A satellite antenna 27 mm across and 60 mm high stands on the spine of a survey drone, screwed to a threaded jack of 6.35 mm that comes up through the skin. The skin is 1.2 mm of plastic in two halves, and their glued seam runs fore and aft straight through the jack's hole. What is wanted is a piece under the skin that keeps a knock on the antenna from tearing that hole; take 50 N sideways at the tip. The jack's nut is only 8 mm across flats. From the jack's axis there are 24 mm free ahead and 17 mm behind, and the skin's inside falls away by 0.5 mm at 15 mm to either side. 150 a year.

A knock of 50 N at 60 mm is 3 N m. The antenna tips over its own rim, 13.5 mm from the axis, so the jack pulls with about 220 N. The nut alone would put that on a ring less than 1 mm wide round the hole. A pad that reaches 15 mm each way spreads it, and it ties the two skin halves together across their seam.

So the pad is 30 mm square and 3 mm thick. Its top is rounded to a radius of 220 mm, which matches the fall of the skin and keeps the glue line even. The underside is flat for the nut. The hole is 6.7 mm, an easy fit on the jack.

Sintered PA12 is tough and gives the curved top without a tool. A mould would not pay for 150 small pieces a year.

The model, in CadQuery:

```python
"""Front antenna pad."""

import math

import cadquery as cq

HULL_WALL = 1.2
STEM_HOLE = 6.5
ANTENNA_PAD, ANTENNA_PADS = (30, 3), [((-15, 15), 220), ((-15, 31), 92)]  # width and thickness; ends along the hull and radius of the top, first for this pad, then for the rear antenna's, which is not used here


def crowned(length, width, height, radius):
    """A block whose top follows the hull's curve."""
    side = height[1] - radius + math.sqrt(radius**2 - (width / 2) ** 2)
    return (
        cq.Workplane("YZ", origin=(length[0], 0, 0))
        .moveTo(-width / 2, height[0])
        .lineTo(width / 2, height[0])
        .lineTo(width / 2, side)
        .threePointArc((0, height[1]), (-width / 2, side))
        .close()
        .extrude(length[1] - length[0])
    )


PAD_DEPTH = -HULL_WALL - 0.15 - ANTENNA_PAD[1], -HULL_WALL - 0.15


def antenna_pad(length, radius):  # spreads a knock on the antenna
    bore = cq.Workplane("XY").circle((STEM_HOLE + 0.2) / 2).extrude(PAD_DEPTH[0] - 1)
    return crowned(length, ANTENNA_PAD[0], PAD_DEPTH, radius).cut(bore)


result = antenna_pad(*ANTENNA_PADS[0])
```
